A running robot wears a bought canvas shoe with a stiff metal plate inside. The front of the shoe is empty, so the laces have nothing to pull against and the sole would flap. Fill it.

Datum: top of the plate, straight under the ankle.

- The shoe's inside, by height above the plate: toe 114 mm ahead and half width 29.5 at 0; 108 and 28 at 8; 84 and 25 at 15; 52 and 22 at 23; 26 and 19 at 33. Low down, the sole's wall also keeps everything within 114 mm of the ankle and, at the ball of the foot, within 29 mm of the centre line; it stands 1 mm above the plate.
- The ankle's mount on the plate ends 18 mm ahead of the ankle, and the joint moves above it.
- Two M3 screws come up through the plate on the centre line, 45 and 80 mm ahead.
- Load: lace tension and the knocks of running.
- Keep it light, as it swings with the foot.
- 200 a year, the same for left and right.

The shape is simply the inside of a shoe, curved everywhere. At 200 a year I print it in nylon powder: no mould, and PA12 is tough enough for kicks.

The outside follows the canvas with 0.1 mm to spare, so the laces press the upper onto it and draw the sole up against the plate. Only low on the sides does the gap grow, to about 1 mm, as the part is trimmed there to clear the sole's wall by 0.3 mm. It runs from the toe back to 32 mm ahead of the ankle, where it stops 14 mm short of the ankle's mount.

To save weight, two slots are sunk 10 mm into the underside, each 14 mm wide and 52 long. They leave a rib 10 mm wide down the middle. The two screws land in that rib, in 4 mm holes 7 mm deep for melted-in M3 inserts, since threads cut in nylon would hold less. Both slots open downward, so loose powder falls out and the plate closes them.

The model, in build123d:

```python
"""Instep. Fills the shoe from the toe to the tongue, so that the laces draw the sole up against the foot plate.
z = 0 is the ground under the sole, 20 mm below the plate's top; the ankle is at y = 0, and the toe points to -y."""

from build123d import *

ANKLE_HEIGHT = 56
Z = Vector(0, 0, 1)
INSERT_D, INSERT_LENGTH = 4, 4
INSOLE = 16
FOOT_T = 4
CANVAS = 2
SOLE = (-118, 52, 33, 27)  # toe, heel, half widths at the ball and the heel
FOOT_INSET = 2 * CANVAS + 0.3  # the plate fills the sole
INSTEP_END, INSTEP_SCREWS = -32, [(0, -45), (0, -80)]
UPPER_ROWS = {21: (-116, 51, 31.5, 26), 29: (-110, 51, 30, 26), 36: (-86, 50, 27, 25), 44: (-54, 49, 24, 24), 52: (-28, 47, 21, 22)}
UP = (Align.CENTER, Align.CENTER, Align.MIN)


def drill(points, into, d, depth, mode=Mode.SUBTRACT):
    with Locations(*[Plane(p, z_dir=into) for p in points]):
        Cylinder(d / 2, depth, align=UP, mode=mode)


def at_height(points, z):
    return [(x, y, z) for x, y in points]


def footprint(z, row, inset=0):
    toe, heel, ball, back = row[0] + inset, row[1] - inset, row[2] - inset, row[3] - inset
    length = heel - toe
    side = [(0.7 * ball, toe + 0.08 * length), (ball, toe + 0.3 * length), (back, toe + 0.65 * length), (0.85 * back, toe + 0.91 * length)]
    with BuildSketch(Plane.XY.offset(z)) as outline:
        with BuildLine():
            Spline((0, heel), *[(-x, y) for x, y in side[::-1]], (0, toe), *side, periodic=True)
        make_face()
    return outline.sketch


def shoe_room(inset, mode=Mode.ADD):
    loft([footprint(z + (1 if z == max(UPPER_ROWS) else -1), row, inset) for z, row in UPPER_ROWS.items()], mode=mode)


with BuildPart() as instep:
    shoe_room(CANVAS + 0.1)
    extrude(footprint(0, SOLE, FOOT_INSET), ANKLE_HEIGHT, mode=Mode.INTERSECT)
    split(bisect_by=Plane.XZ.offset(-INSTEP_END))
    with BuildSketch(Plane.XY.offset(INSOLE + FOOT_T)):
        with Locations((0, sum(y for _, y in INSTEP_SCREWS) / 2)):
            with GridLocations(24, 1, 2, 1):
                SlotOverall(52, 14, rotation=90)
    extrude(amount=10, mode=Mode.SUBTRACT)
    drill(at_height(INSTEP_SCREWS, INSOLE + FOOT_T), Z, INSERT_D, INSERT_LENGTH + 3)

result = instep.part
```
